This part joins a drone's landing leg to its side beam. The beam is a box 25 mm wide and 50 mm high. Two M6 × 45 bolts cross it, 11 mm above and below mid-height, directly over the leg.

The leg is a 28 mm tube with 2 mm walls. Seen from the front it leans outward 10.5 degrees from the beam's upright; seen from the side it is square to the beam. Its axis meets the beam's middle plane 33 mm below the beam's mid-height, and the tube ends 2 mm short of that point. An M5 × 45 bolt crosses the tube fore and aft, 30 mm below the same point.

On the outer side, an M3 screw from the nose cover needs a thread 22 mm below the beam's mid-height, in line with the M6 bolts.

A snagged hose pulls each leg top down with up to 280 N. A charging hose pushes it aft with 133 N, up to 350 mm lower. One part for left and right, front and rear: 400 a year, outdoors.

The push aft bends the joint with up to 133 N × 0.35 m = 47 N m, so both tube and beam need a long grip. I mill the part from 6061: first a square saddle for the beam, then the round socket, with the piece tilted 10.5 degrees.

The saddle is 46 mm long. Its two cheeks, 5.75 mm thick, rise 48 mm beside the beam and take the M6 bolts. Extruded box can be some 0.2 mm wider than its 25 mm, and would not go into a slot of 25.1 mm. So the slot is 25.3 mm wide, 0.1 mm more than a beam of 25.2 mm. I have the beams measured before milling, and widen the slot if one is wider still. On a beam of exactly 25 mm the room is 0.15 mm a side, which the upper M6 bolt closes by bending the cheeks in with about 0.5 kN. The beam rests on a pad between them, so the bolts don't carry the landing.

The socket is 36 mm outside with a 28.2 mm bore, which leaves walls of 3.9 mm. The tube enters 48 mm and meets a floor, so landing loads go straight into the pad, and the M5 bolt only keeps the leg from pulling out.

The M3 thread goes through the outer cheek. The shape is symmetrical fore and aft, so turning it half round makes a right-hand part a left-hand one.

CAD program (build123d, mm):

```python
"""Leg socket. The origin is where the leg's axis meets the beam's middle plane, 33 mm below the beam's mid-height; z points up and x outward."""

from build123d import *

BEAM_W = 25
BEAM_W_MAX = 25.2  # extruded box runs over size: measure the beams before milling the slot
BEAM_H = 50
BEAM_TOP = BEAM_H / 2
LEG_D = 28
SPLAY = 10.5
SADDLE, SADDLE_PAD, SADDLE_BOLT, SOCKET_D, SOCKET_L, SOCKET_BOLT = (36.8, 46, 56), 8, 11, 36, 50, 30
STAY_Z = -22
CLEAR = {2.5: 2.9, 3: 3.4, 4: 4.5, 5: 5.5, 6: 6.6, 8: 8.6}
UP, DOWN = (Align.CENTER, Align.CENTER, Align.MIN), (Align.CENTER, Align.CENTER, Align.MAX)
X, Y, Z = Vector(1, 0, 0), Vector(0, 1, 0), Vector(0, 0, 1)


def at(point, way):
    """A place whose z points along way."""
    return Plane(origin=point, z_dir=way).location


def block(xs, ys, zs, mode=Mode.ADD):
    with Locations((sum(xs) / 2, sum(ys) / 2, sum(zs) / 2)):
        Box(abs(xs[1] - xs[0]), abs(ys[1] - ys[0]), abs(zs[1] - zs[0]), mode=mode)


def boss(places, d, height):
    with Locations(*places):
        Cylinder(d / 2, height, align=UP)


def drill(places, d, depth):
    with Locations(*places):
        Cylinder(d / 2, depth, align=DOWN, mode=Mode.SUBTRACT)


def lead_in(places, d, size=0.5):
    with Locations(*places):
        Cone(d / 2, d / 2 + size, size, align=DOWN, mode=Mode.SUBTRACT)


PAD_Z = -BEAM_TOP - SADDLE_PAD
LEG_TOP = -2
SOCKET_AXIS = Rot(0, -SPLAY, 0)
SOCKET_CROSS = SOCKET_AXIS * at((0, SOCKET_D / 2, -SOCKET_BOLT), Y)
SADDLE_BOLTS = [at((SADDLE[0] / 2, 0, z - PAD_Z), X) for z in (-SADDLE_BOLT, SADDLE_BOLT)]
LEG_SEAT_D, SADDLE_CHEEK = LEG_D + 0.2, (SADDLE[0] - BEAM_W) / 2
STAY_TAPS = [at((SADDLE[0] / 2, 0, STAY_Z - PAD_Z), X)]

w, length, high = SADDLE
with BuildPart() as socket:
    with BuildSketch(Plane.XY.offset(-10)):
        RectangleRounded(w, length, 7)
    extrude(amount=high + 10)
    split(bisect_by=Plane(SOCKET_AXIS), keep=Keep.TOP)
    block((-BEAM_W_MAX / 2 - 0.05, BEAM_W_MAX / 2 + 0.05), (-length, length), (SADDLE_PAD, high), Mode.SUBTRACT)
    mouth = SOCKET_AXIS * at((0, 0, -SOCKET_L), -Z)
    boss([SOCKET_AXIS * Pos(0, 0, -SOCKET_L)], SOCKET_D, SOCKET_L)
    drill([mouth], LEG_SEAT_D, SOCKET_L + LEG_TOP)
    lead_in([mouth], LEG_SEAT_D, 0.8)
    drill([SOCKET_CROSS], CLEAR[5], SOCKET_D)
    drill(SADDLE_BOLTS, CLEAR[6], w)
    drill(STAY_TAPS, 3, SADDLE_CHEEK)

result = socket.part
```
